- Heart of a microbalance: guides the pan's stem vertically and passes its load to a coil, without friction or play.
- Datum: u rearward from the pan's axis, x across, z above the bench.
- Base: pad at z = 14, u = 93 to 113; bolt holes 4.5 mm at u = 98 and 108; 3 mm pins, 4 mm proud, at (x, u) = (-5, 98) and (5, 108).
- Stem 4.96 mm. Its 11 mm collar presses up at z = 34 with 4 N, against a 6.8 mm spring standing at z = 36.
- Magnet pot, 34 mm across and 14.5 high, stands at u = 71.5, z = 28.5. The coil hangs over it from z = 49.4. Both have 4 mm shoulder screws.
- At z = 51.4: stop pin 1.5 mm at u = 80, play 0.25 mm; light beam 1 mm at u = 85.5.
- Sensor cheeks, one on each side: M3 screws at u = 98.5, z = 38 and 48. Sensor board, on the -x side: M3 screws at z = 34, u = 31 and 48.
- Load 21 g, up to 25 mm off axis; overload 4.8 N.
- The coil gives 27 N/A; at most 1.5 mA for 21 g.
- 3,000 a year.

Any joint would add friction or play, so everything is cut from one bar of 7075-T6, 16 mm thick, and seven webs of 0.06 mm are the hinges.

- Two guides, 42 mm apart and 70.5 mm between hinges, keep the receiver upright.
- The lever's arms are 7.5 and 45 mm. 21 g then takes 0.206 / 6 / 27 = 1.3 mA.
- The link is narrowed to 3 mm and the fulcrum pierced by a 10 mm hole, which softens the lever. An overload puts 4.8 / (0.06 x 3) = 27 MPa in the link's webs, far below yield.
- The upper guide's fixed hinge is cut 0.02 mm low. Two M3 screws draw down the tongues behind it, which lifts and tilts it until the load's place no longer matters.
- The stop's hole is 2 mm, for 0.25 mm of play.

It is milled screwed and pinned to a jig plate, through holes in receiver, post and lever. Slots are 4.6 mm wide, for a stout cutter. The webs come last.

The model, in CadQuery:

```python
"""Cell block."""

from math import dist, radians, tan
import cadquery as cq

CELL_T, GAP, WEB, GUIDE_T = 16, 4.6, 0.06, 2
GUIDE_ZS, HINGE_US = (17, 59), (17.5, 88)
NOSE_U, LEG_U, STEP_U, WINDOW_U, POST_U, END_U = -8, 8, 9, 13, 93, 113
PAD_Z, NOSE_Z0, NOSE_Z1 = 14, 34, 57
LINK_U, LINK_Z, FULCRUM_U, POT_U, RATIO = 19, 29.5, 26.5, 53, 6
COIL_U = FULCRUM_U + RATIO * (FULCRUM_U - LINK_U)
LEVER_T, SHELF_CELL_Z = 4, 28.5
GUIDE_TOP_Z, GUIDE_LOW_Z = GUIDE_ZS[1] + GUIDE_T / 2, GUIDE_ZS[0] - GUIDE_T / 2
LEVER_TOP_Z = GUIDE_TOP_Z - GUIDE_T - GAP
LEVER_Z, BEAM_Z = LEVER_TOP_Z - LEVER_T, LEVER_TOP_Z - LEVER_T / 2
FULCRUM_Z, ARM_Z = LEVER_Z - GAP / 2, GUIDE_LOW_Z + GUIDE_T + GAP
NARROW_T, BLADE_U, FULCRUM_HOLE = 3, COIL_U + 4.5, 10
POST_BOLT_US = (98, 108)
DOWEL_L = 8
DOWELS = list(zip((-5, 5), POST_BOLT_US))
DOWEL_SLIP_D = 3.03
CORNER_U, CORNER_LOW, NECK_T, SPLIT_W = 109, 0.02, 3, 3
CORNER_SCREWS = [(s * (CELL_T + SPLIT_W) / 4, CORNER_U) for s in (-1, 1)]
JIG_SCREWS, JIG_PIN_U = [(7.5, 45), (39.5, 34), (107, 33)], 62
LAND_D = 5.1
SPRING_BORE = 9
SPRING_Z = 36
SHOULDER_D = 4
BEAM_U = 85.5
BEAM_D = 1
STOP_U = 80
STOP_D = 1.5
STOP_PLAY = 0.25
HOLDER_U = 98.5
HOLDER_ZS = (38, 48)
SENSOR_SCREWS = [(31, 34), (48, 34)]
UP = (0, 0, 1)
DOWN = (0, 0, -1)
RIGHT = (1, 0, 0)


def turned(points):
    """A half section (r, z) revolved about Z."""
    return cq.Workplane("XZ").polyline(points).close().revolve(360, (0, 0, 0), (0, 1, 0))


def slab(x0, x1, y0, y1, z0, z1):
    return cq.Workplane("XY").box(abs(x1 - x0), y1 - y0, z1 - z0, centered=False).translate((min(x0, x1), y0, z0))


def bore(at, along, d, depth, point=False):
    """The room of a hole, which may end in a drill's point."""
    tip = d / 2 * tan(radians(31)) * point
    room = turned([(0, 0), (d / 2, 0), (d / 2, depth), (0, depth + tip)])
    return room.val().moved(cq.Plane(at, normal=along).location)


TAP_DRILL = {3: 2.5, 4: 3.3, 5: 4.2, 6: 5}
RUN_OUT, REAM_STOCK = 1.5, 0.2


def drill_size(d, kind):
    return round(d - REAM_STOCK, 1) if kind == "reamed" else TAP_DRILL[d]


def hole_rooms(holes):
    """The rooms of a list of holes; under a blind thread or a reamer the drill goes on by the run-out."""
    rooms = [bore(at, along, d, depth) for at, along, d, depth, kind in holes]
    return rooms + [bore(at, along, drill_size(d, kind), depth + RUN_OUT, True) for at, along, d, depth, kind in holes if kind in ("blind", "reamed")]


WEBS = [(u, z - CORNER_LOW * ((u, z) == (HINGE_US[1], GUIDE_ZS[1]))) for u in HINGE_US for z in GUIDE_ZS]


def cell_body():
    """Receiver, two guides, link, lever and fixed post with its tongues, parted by slots that leave seven webs."""
    r = GAP / 2
    e, left, right = r + WEB / 2, WINDOW_U + r, POST_U - r
    low, high, mid = ARM_Z - r, LEVER_TOP_Z + r, 2 * LINK_U - left
    slots = [
        ((left, high), (right, high)), ((left, low), (right, low)), ((left, LINK_Z), (left, high)), ((mid, low), (mid, FULCRUM_Z)),
        ((left, LINK_Z), (LINK_U - e, LINK_Z)), ((LINK_U + e, LINK_Z), (mid, LINK_Z)), ((left, FULCRUM_Z), (LINK_U - e, FULCRUM_Z)),
        ((LINK_U + e, FULCRUM_Z), (FULCRUM_U - e, FULCRUM_Z)), ((FULCRUM_U + e, FULCRUM_Z), (right, FULCRUM_Z)), ((right, FULCRUM_Z), (right, high)),
        ((POST_U + NECK_T + r, high), (END_U, high)),
    ]
    hollows = [(LEG_U, NOSE_Z0), (STEP_U, NOSE_Z1)]
    side = (-CELL_T / 2, 0, 0)
    body = (
        cq.Workplane("YZ", origin=side)
        .polyline([
            (NOSE_U, NOSE_Z0), hollows[0], (LEG_U, GUIDE_LOW_Z), (right, GUIDE_LOW_Z), (POST_U + 2, PAD_Z),
            (END_U, PAD_Z), (END_U, GUIDE_TOP_Z), (STEP_U, GUIDE_TOP_Z), hollows[1], (NOSE_U, NOSE_Z1),
        ])
        .close()
        .extrude(CELL_T)
        .edges(cq.selectors.NearestToPointSelector((0, *hollows[0])) + cq.selectors.NearestToPointSelector((0, *hollows[1])))
        .fillet(r)
    )
    for a, b in slots:
        middle = ((a[0] + b[0]) / 2, (a[1] + b[1]) / 2)
        angle = 0 if a[1] == b[1] else 90
        body = body.cut(cq.Workplane("YZ", origin=side).pushPoints([middle]).slot2D(dist(a, b) + GAP, GAP, angle).extrude(CELL_T))
    body = body.cut(slab(-CELL_T / 2, CELL_T / 2, POT_U, POST_U, SHELF_CELL_Z, LEVER_Z).edges("|X").fillet(r))
    notches = [(u, z + s * e) for u, z in WEBS for s in (-1, 1)]
    return body.cut(cq.Workplane("YZ", origin=side).pushPoints(notches).circle(r).extrude(CELL_T))


CELL_HOLES = [
    ((0, 0, NOSE_Z1), DOWN, SPRING_BORE, NOSE_Z1 - SPRING_Z, "flat"),
    ((0, 0, NOSE_Z1), DOWN, LAND_D, NOSE_Z1 - NOSE_Z0, None),
    ((0, FULCRUM_U, GUIDE_TOP_Z), DOWN, FULCRUM_HOLE, GUIDE_TOP_Z - LEVER_Z + GAP, "flat"),
    ((0, COIL_U, GUIDE_TOP_Z), DOWN, 6.5, GUIDE_T + 0.5, "flat"),
    ((0, COIL_U, LEVER_TOP_Z), DOWN, SHOULDER_D, LEVER_TOP_Z - SHELF_CELL_Z + LEVER_T + 0.5, "reamed"),
    *[((*at, GUIDE_TOP_Z), DOWN, 3.4, GUIDE_T + 0.5, None) for at in CORNER_SCREWS],
    *[((*at, LEVER_TOP_Z), DOWN, 3, 7, "blind") for at in CORNER_SCREWS],
    ((0, COIL_U, GUIDE_LOW_Z), UP, 6.5, SHELF_CELL_Z - LEVER_T - GUIDE_LOW_Z, "flat"),
    *[((0, u, PAD_Z), UP, 4, 9, "blind") for u in POST_BOLT_US],
    *[((*at, PAD_Z), UP, DOWEL_SLIP_D, DOWEL_L / 2 + 1, "reamed") for at in DOWELS],
    *[((-CELL_T / 2, *at), RIGHT, 3.4, CELL_T, None) for at in JIG_SCREWS],
    *[((-CELL_T / 2, u, BEAM_Z), RIGHT, STOP_D + 2 * STOP_PLAY, CELL_T, None) for u in (JIG_PIN_U, STOP_U)],
    *[((-CELL_T / 2, *at), RIGHT, 3, CELL_T, "through") for at in SENSOR_SCREWS + [(HOLDER_U, z) for z in HOLDER_ZS]],
    ((-NARROW_T / 2, BEAM_U, BEAM_Z), RIGHT, BEAM_D, NARROW_T, None),
]


def make_cell_block():
    block = cell_body()
    # link and blade are narrowed from both sides, and a slot parts the tongues
    for s in (-1, 1):
        block = block.cut(slab(s * NARROW_T / 2, s * CELL_T, LINK_U - 3, LINK_U + 3, LINK_Z - GAP / 2, LEVER_Z))
        block = block.cut(slab(s * NARROW_T / 2, s * CELL_T, BLADE_U, POST_U - 1, LEVER_Z - 1, LEVER_TOP_Z + 1))
    block = block.cut(
        cq.Workplane("XY", origin=(0, END_U, LEVER_TOP_Z))
        .slot2D(2 * (END_U - POST_U) + SPLIT_W, SPLIT_W, 90)
        .extrude(GUIDE_TOP_Z - LEVER_TOP_Z)
    )
    for room in hole_rooms(CELL_HOLES):
        block = block.cut(cq.Workplane(obj=room))
    return block


result = make_cell_block()
```
